- Joins flat plates to uprights at right angles in a robot's lidar mast: two at the foot, two at the top, all the same piece.
- Datum: the inside corner where plate and upright meet, and the joint's middle.
- Plate, 3 or 4 mm thick: two M4 screws 34 mm apart, 12.5 mm from the corner.
- Upright, 4 mm thick: two M4 screws 14 mm apart, 12.5 mm from the corner.
- Locking nuts, 7 mm across flats, may sit on the inner side of either face, and a socket must reach them.
- On the plate, other screw heads begin 25 mm from the corner.
- Carries a 0.3 kg sensor that must not shake.
- 200 a year.

A right angle with four holes exists as stock, so I saw it from 20 × 20 × 3 mm angle in 6063-T6, drill it in a jig and tumble it. Bending sheet would put a radius in the corner and leave the angle to chance.

The 20 mm flange stops 5 mm short of the neighbouring screw heads. At 48 mm long it carries 7 mm past the outer holes. The load is only a few newtons; the 3 mm wall is there to keep the joint stiff.

The two pairs of holes have different pitches, so along the angle they are 10 mm apart. A socket on one nut then clears the screw end beside it. Plain 4.5 mm holes leave some play to square the mast before tightening.

The model, in build123d:

```python
"""Lidar angle. Stock angle along x, its heel on the axis: the base lies along y, the leg's flange along z."""

from build123d import *

CLEAR = {2: 2.4, 3: 3.4, 4: 4.5, 5: 5.5}
SIDES = (-1, 1)
ANGLE, ANGLE_T, ANGLE_L, ANGLE_HOLE_AT, ANGLE_LEG_PITCH, ANGLE_BASE_PITCH = 20, 3, 48, 12.5, 14, 34


def pair(x_pitch, y_pitch, at=(0, 0)):
    return [(at[0] + s * x_pitch / 2, at[1] + s * y_pitch / 2) for s in SIDES]


with BuildPart() as angle:
    with BuildSketch(Plane.YZ):
        Rectangle(ANGLE, ANGLE_T, align=Align.MIN)
        Rectangle(ANGLE_T, ANGLE, align=Align.MIN)
    extrude(amount=ANGLE_L / 2, both=True)
    with Locations(*pair(ANGLE_BASE_PITCH, 0, (0, ANGLE_HOLE_AT))):
        Hole(CLEAR[4] / 2)
    with Locations(Plane.XZ), Locations(*pair(ANGLE_LEG_PITCH, 0, (0, ANGLE_HOLE_AT))):
        Hole(CLEAR[4] / 2)

result = angle.part
```
